- Seals the removable canopy of a cleaning drone against the floor plate of its electronics bay.
- Datum: the plate's centre and its top face.
- Floor plate: an octagon, 145 mm to its four main sides and 171 mm to the four diagonal ones, corners rounded 10. From the middle of two opposite main sides an outrigger, 44 mm wide and flush with the plate, runs on outward.
- Canopy rim: 2 mm thick, outer faces at 142 and 168 mm. Screws hold its lower edge 3 mm above the plate.
- Four rubber arm collars stand on the seal at the diagonal sides, 162 to 172 mm out, with their feet 4 mm above the plate. Each is open underneath for 16 mm, where the arm's 40 mm tube itself comes down to 3 mm above the plate.
- Inside, keep clear of the bay's walls, whose outer faces are at 132.75 mm, and of the arm roots, which end at 155 mm.
- Spray comes from every side, and the canopy is lifted often for service.
- 150 a year.

The rim stops 3 mm above the plate, so the seal must be thicker than that and soft enough for the screws to close. Closed-cell foam does this and soaks up no water. At 4.5 mm thick it is squeezed by a third under the rim and under the lowest line of each arm tube, and by 0.5 mm under the arm collars. It misses one spot: at both edges of each collar's opening the round tube is already 4.7 mm above the plate, out of the foam's reach, and spray can creep in. Once the arms are in place, a dab of sealant must close these eight corners from outside; the canopy still lifts off freely.

The ring is 9 mm wide. Its outer edge follows the plate's, except where it runs straight across the two outriggers, so it is easy to place. The rim then lands 3 to 5 mm in from that edge, with 4 mm of foam left inside it for a canopy put on slightly askew. The inner edge clears the bay's walls by about 3 mm and the arm roots by 7.

It is die-cut from sheet as one closed ring, so there is no joint to leak.

CAD program (CadQuery, mm):

```python
"""Canopy gasket."""

from math import cos, radians, sin, sqrt
import cadquery as cq

LOWER_OCTAGON = (145, 171)
GASKET_T, GASKET_W = 4.5, 9  # the canopy's rim squeezes it by a third


def octagon(flats, faces, height, radius=10):
    cut = faces * sqrt(2) - flats
    quarter = lambda a: [(x * cos(a) - y * sin(a), x * sin(a) + y * cos(a)) for x, y in ((flats, cut), (cut, flats))]
    corners = [corner for a in range(0, 360, 90) for corner in quarter(radians(a))]
    return cq.Workplane("XY").polyline(corners).close().extrude(height).edges("|Z").fillet(radius)


opening = octagon(*(size - GASKET_W for size in LOWER_OCTAGON), GASKET_T, radius=4)

result = octagon(*LOWER_OCTAGON, GASKET_T).cut(opening)
```
